A bracket is needed to hold the rope sheave of a mower's hand-wound head lift.

- Datum: sheave axis; x to the rear, z up.
- Sheave: 50 diameter, 19.6 wide, on a shoulder screw 10 × 20 with M8 thread; the thread is cut from 2.8 to 13 below the shoulder.
- Frame tube, 25 square, lying across: front face at x = 1, underside at z = 22. A brace plate has its front face at x = 21, below the tube. Both are open for sheave and rope: the tube ends flush with the bracket's sheave side and goes on 49 further along; the brace has a notch 61 wide, which begins at the bracket's other side and reaches down to z = -24.
- Two pins of 8 diameter keep slack rope, 4 thick, in the groove. They stand 30 from the axis, at 112 and 156 degrees above the rear horizontal.
- Rope pull 2,100 N; resultant on the sheave 2.4 kN, 43 degrees below the horizontal, to the rear, 10 from the bracket's face.
- Used outdoors; 200 a year.

The sheave hangs on one side only, so the lug needs thickness for the screw more than area. I cut it from 12 mm S355 by laser and tap the sheave's hole M8. After the screw's undercut, 9.2 mm of thread engage, more than one diameter. The overhung load tilts the screw with 2.4 kN × 10 mm = 24 Nm, which its shoulder passes to the plate's face.

The outline hooks round the frame tube: 20 mm of edge lies under it and 13 mm stands before its front face. Welds on two faces hold the lug against both parts of the pull, down and to the rear.

The front grows out to hold the two rope pins, in holes of 8.2 mm that leave at least 5 mm of steel round them. At 30 mm from the axis the pins stand 1 mm off the sheave's rim, too little for the rope to slip through. The free corners are rounded.

The model, in OpenSCAD:

```openscad
// Sheave lug, in the mower's coordinates: x to the rear, y to the right, z up.
//
// The sheave's axis lies at x = 9, z = 508; the sheave runs beside the face at y = 0.

$fn = 96;

function polar(centre, radius, angle) = centre + radius * [cos(angle), sin(angle)];

DECK = 555;
RAIL = 25;
NOSE_X = 10;
EAR_T = 12;
SHEAVE = [9, 508];
SHEAVE_D = 50;
ROPE_PIN = 8;
ROPE_PINS = [for (a = [112, 156]) polar(SHEAVE, (SHEAVE_D + ROPE_PIN) / 2 + 1, a)];

function xy(p) = [p[0], p[1]];
function unit(v) = v / norm(v);

// The points of a convex corner, rounded to radius r
function corner(before, here, after, r) =
    let (
        back = unit(before - here),
        on = unit(after - here),
        half = acos(back * on) / 2,
        inward = unit(back + on),
        centre = here + inward * r / sin(half),
        middle = atan2(-inward[1], -inward[0]),
        turn = 180 - 2 * half,
        steps = ceil($fn * turn / 360)
    )
    [for (i = [0 : steps]) polar(centre, r, middle + turn * (i / steps - 0.5))];

// A counterclockwise polygon; a third number in a point is that corner's own radius.
module outline(points) {
    n = len(points);
    polygon([
        for (i = [0 : n - 1])
            let (p = points[i])
            each len(p) > 2
                ? corner(xy(points[(i + n - 1) % n]), xy(p), xy(points[(i + 1) % n]), p[2])
                : [p]
    ]);
}

// Extrudes a sketch of (x, z) at y = 0 to the left.
module side_extrude(amount) {
    rotate([90, 0, 0])
        linear_extrude(amount)
            children();
}

module holes(d, points) {
    for (p = points)
        translate(p)
            circle(d = d);
}

x = SHEAVE[0];
z = SHEAVE[1];
top = DECK - RAIL;

module lug() {
    side_extrude(EAR_T)
        difference() {
            outline([
                [x - 13, z - 14, 10],
                [NOSE_X + RAIL - 5, z - 14],
                [NOSE_X + RAIL - 5, top],
                [NOSE_X, top],
                [NOSE_X, z + 39, 4],
                [x - 17, z + 39, 10],
                [x - 42, z + 12, 10]
            ]);
            holes(8, [SHEAVE]);
            holes(ROPE_PIN + 0.2, ROPE_PINS);
        }
}

lug();
```
